Three small servo motors in each robot drive toothed belts, and each needs a mounting plate that lets the fitter tension its belt. One design should serve all three: 900 a year.

Datum is the motor's shaft; U runs along the belt, V across it. The motor has a 60 mm square flange, a 50 mm pilot 3 mm high, and four 4.5 mm holes on a 70 mm circle, on the diagonals. The castings have M4 threads at U ±9, V ±38. The motor must move at least 1.5 mm either way along U. At peak the belt's working pull is 120 N.

The tightest pocket reaches V ±46. On one side its wall stands at U 33 as far as V ±32, then runs in a straight line to U 22 at V ±46. Keep those limits with the motor at either end of its travel.

A flat plate is enough, so it is laser-cut from 4 mm S235, drilled, tapped and zinc-plated.

The middle is a 60 mm square, the motor's own size. It has a 50.3 mm hole for the pilot, which at 3 mm high stays within the plate. Four M4 threads take the motor's screws; 4 mm of steel gives them a full diameter of thread.

The fixing screws must lie outside the motor, so a tongue runs out to V 44 on each side. It is only 38 mm wide: moved 2.25 mm toward the wall it reaches U 21.25, inside the 22 mm limit. A full 60 mm width would hit the sloping wall.

Each tongue has two slots of 8.5 × 4.5 mm. An M4 screw can move 2.25 mm either way in them, along the belt. All slots are parallel, so the motor stays square while it is pulled back and clamped.

The part in build123d (millimetres):

```python
"""Motor slide."""

import math
from typing import NamedTuple
from build123d import *

class Cut(NamedTuple):
    """A machined feature. The tool comes from `way`, and works from `start` to `end` along that axis."""
    kind: str  # face, pocket, bore, seat (H7), line_bore, spot, drill, ream, tap, slot, grooves, round_off (all outside an outline)
    way: str
    size: object  # a diameter, or an outline of (u, v, corner radius)
    start: float
    end: float
    at: tuple = ((0, 0),)
    tilt: tuple = (0, 0, 0)  # the sizes hold for the piece turned by these angles


def polar(radius, angle, about=(0, 0)):
    return about[0] + radius * math.cos(math.radians(angle)), about[1] + radius * math.sin(math.radians(angle))


def circle(diameter, count, first=0, about=(0, 0)):
    return [polar(diameter / 2, first + 360 * k / count, about) for k in range(count)]


def grid(width, height, about=(0, 0)):
    return [(about[0] + i * width / 2, about[1] + j * height / 2) for i, j in ((-1, -1), (1, -1), (1, 1), (-1, 1))]


def rect(width, height, radius=0, about=(0, 0)):
    return [(*p, radius) for p in grid(width, height, about)]


DRAFT = 1
LEAD_IN = 0.5
PITCH = {3: 0.5, 4: 0.7, 5: 0.8, 6: 1, 8: 1.25, 10: 1.5, 12: 1.75, 16: 2}
TAP_DRILL = {3: 2.5, 4: 3.3, 5: 4.2, 6: 5, 8: 6.8, 10: 8.5, 12: 10.2}
RUN_OUT = 2  # pitches of drilled hole under a thread


class Motor(NamedTuple):
    """AC servo with brake and encoder. The flange face is z = 0 and the shaft points up."""
    square: float
    length: float
    cap_d: float
    cap: float
    pilot: float
    screw_circle: float
    screw: int
    flange: float
    shaft: float
    reach: float
    key: float
    plugs: tuple
    power_at: float

    def holes(self, angle=0, about=(0, 0)):
        return circle(self.screw_circle, 4, 45 + angle, about)

    def sockets(self):
        """Mouths of the power and the encoder socket; on the small motor they lie flush."""
        proud = 14 * (self.square > 60)
        return (self.square / 2 + proud, 0, -self.power_at), (self.cap_d / 2 + max(proud, 4), 0, -self.length - self.cap / 2)


WRIST_MOTOR = Motor(60, 80, 52, 20, 50, 70, 4, 6, 11, 30, 4, ("Micro-Fit 2x3", "Micro-Fit 2x4"), 64)
MOTOR_PLATE = [(-30, -30, 4), (-19, -30, 2), (-19, -44, 5), (19, -44, 5), (19, -30, 2), (30, -30, 4),
               (30, 30, 4), (19, 30, 2), (19, 44, 5), (-19, 44, 5), (-19, 30, 2), (-30, 30, 4)]
MOTOR_PLATE_SLOTS = grid(18, 76)


class Sheet(NamedTuple):
    """A flat piece on z = 0: what the laser cuts out of it, and what is drilled after."""
    thick: float
    outline: list
    openings: list
    cuts: list = ()


MOTOR_SLIDE = Sheet(4, MOTOR_PLATE, [(rect(8.5, 4.5, 2.25), MOTOR_PLATE_SLOTS), (WRIST_MOTOR.pilot + 0.3, [(0, 0)])], [Cut("tap", "-Z", 4, 0, 5.5, WRIST_MOTOR.holes())])


def spot(axis, at, level):
    """The point at (u, v) on the plane square to the axis: X takes (y, z), Y takes (x, z), Z takes (x, y)."""
    u, v = at[:2]
    return Vector({"X": (level, u, v), "Y": (u, level, v), "Z": (u, v, level)}[axis[-1]])


def toward(way):
    return spot(way, (0, 0), -1 if way[0] == "-" else 1)


def corners(outline):
    """For each corner: where its arc starts, its middle, where it ends, and its radius (negative if clockwise)."""
    found = []
    for k, corner in enumerate(outline):
        here, radius = Vector(corner[:2]), corner[2] if len(corner) > 2 else 0
        back, on = ((Vector(outline[i % len(outline)][:2]) - here).normalized() for i in (k - 1, k + 1))
        if not radius:
            found.append((here, here, here, 0))
            continue
        half = math.acos(back.dot(on)) / 2
        leg, rise = radius / math.tan(half), radius / math.sin(half) - radius
        found.append((here + back * leg, here + (back + on).normalized() * rise, here + on * leg, math.copysign(radius, on.cross(back).Z)))
    return [((a.X, a.Y), (m.X, m.Y), (b.X, b.Y), r) for a, m, b, r in found]


def sketch(axis, level, size, at=(0, 0)):
    """A circle of that diameter, or an outline with round corners, on the plane square to the axis."""
    if not isinstance(size, list):
        plane = Plane(spot(axis, at, level), x_dir=spot(axis, polar(1, 263), 0), z_dir=toward(axis[-1]))
        return Face(Wire.make_circle(size / 2, plane))
    bends = [[spot(axis, (p[0] + at[0], p[1] + at[1]), level) for p in c[:3]] for c in corners(size)]
    edges = []
    for before, (start, middle, end) in zip(bends[-1:] + bends, bends):
        if (start - before[2]).length > 1e-6:
            edges.append(Edge.make_line(before[2], start))
        if (end - start).length > 1e-6:
            edges.append(Edge.make_three_point_arc(start, middle, end))
    return Face(Wire(edges))


def rim(part, axis, level):
    """The edges that lie in one plane."""
    return [e for e in part.edges() if all(abs((e @ t).dot(toward(axis[-1])) - level) < 1e-4 for t in (0, 0.4, 1))]


def pad(axis, size, start, end, at=((0, 0),), parting=None, lean=DRAFT, edge=(0, 0), mode=Mode.ADD):
    """Extrudes a sketch from start to end, drafted away from the parting, with an edge radius at either end."""
    root = start if parting is None else parting
    face = sketch(axis, root, size)
    with BuildPart(mode=Mode.PRIVATE) as lump:
        for level in {start, end} - {root}:
            way = toward(axis[-1]) * math.copysign(1, level - root)
            prism = Solid.extrude(face, way * abs(level - root))
            walls = [f for f in prism.faces() if parting is not None and abs(f.normal_at().dot(way)) < 0.01]
            add(prism.draft(walls, Plane(face.center(), z_dir=way), lean) if walls else prism)
        for level, radius in zip((start, end), edge):
            if radius:
                fillet(rim(lump.part, axis, level), radius)
    lumps = [Pos(spot(axis, centre, 0)) * lump.part for centre in at]
    if mode != Mode.PRIVATE:
        add(lumps, mode=mode)
    return lumps[0]


def hollow(axis, size, start, end, at=((0, 0),), **shape):
    pad(axis, size, start, end, at, mode=Mode.SUBTRACT, **shape)


def spin(axis, profile, at=(0, 0), mode=Mode.ADD):
    """Revolves a profile of (radius, level, corner radius) about the axis through `at`."""
    plane = Plane(spot(axis, at, 0), x_dir=spot(axis, polar(1, 263), 0), z_dir=toward(axis[-1]))
    return revolve(plane * sketch("Y", 0, profile), Axis(plane.origin, plane.z_dir), mode=mode)


def drilled_to(cut):
    """Where the full diameter of a tapping drill ends."""
    return cut.end + math.copysign(RUN_OUT * PITCH[cut.size], cut.end - cut.start)


def reaming_drill(d):
    return round(d - 0.2, 1) if d < 13 else math.floor(2 * d - 0.4) / 2


def machine(cuts):
    """Takes the machined features off the piece in hand."""
    removed = []
    for cut in cuts:
        down = math.copysign(1, cut.end - cut.start)
        with BuildPart(mode=Mode.PRIVATE) as chips:
            if cut.kind == "tap":
                r, core, floor = cut.size / 2, TAP_DRILL[cut.size] / 2, drilled_to(cut)
                spin(cut.way, [(0, cut.start), (r, cut.start), (r, cut.end), (core, cut.end), (core, floor), (0, floor + down * core * math.tan(math.radians(20)))])
            elif cut.kind == "ream":
                r, core, reamed, floor = cut.size / 2, reaming_drill(cut.size) / 2, cut.end + down * 0.8, cut.end + down * 1.5
                spin(cut.way, [(0, cut.start), (r, cut.start), (r, reamed), (core, reamed), (core, floor), (0, floor + down * core * math.tan(math.radians(20)))])
            elif cut.kind == "seat":
                r = cut.size / 2
                spin(cut.way, [(0, cut.start), (r + LEAD_IN, cut.start), (r, cut.start + down * LEAD_IN), (r, cut.end), (0, cut.end)])
            elif cut.kind == "round_off":
                pad(cut.way, 600, cut.start, cut.end)
                hollow(cut.way, cut.size, cut.start, cut.end)
            else:
                pad(cut.way, cut.size, cut.start, cut.end)
        removed += [Rot(*cut.tilt).inverse() * Pos(spot(cut.way, p, 0)) * chips.part for p in cut.at]
    if removed:
        add(removed, mode=Mode.SUBTRACT)


sheet = MOTOR_SLIDE

with BuildPart() as piece:
    pad("Z", sheet.outline, 0, sheet.thick)
    for size, places in sheet.openings:
        hollow("Z", size, 0, sheet.thick, places)
    machine(sheet.cuts)

result = piece.part
```
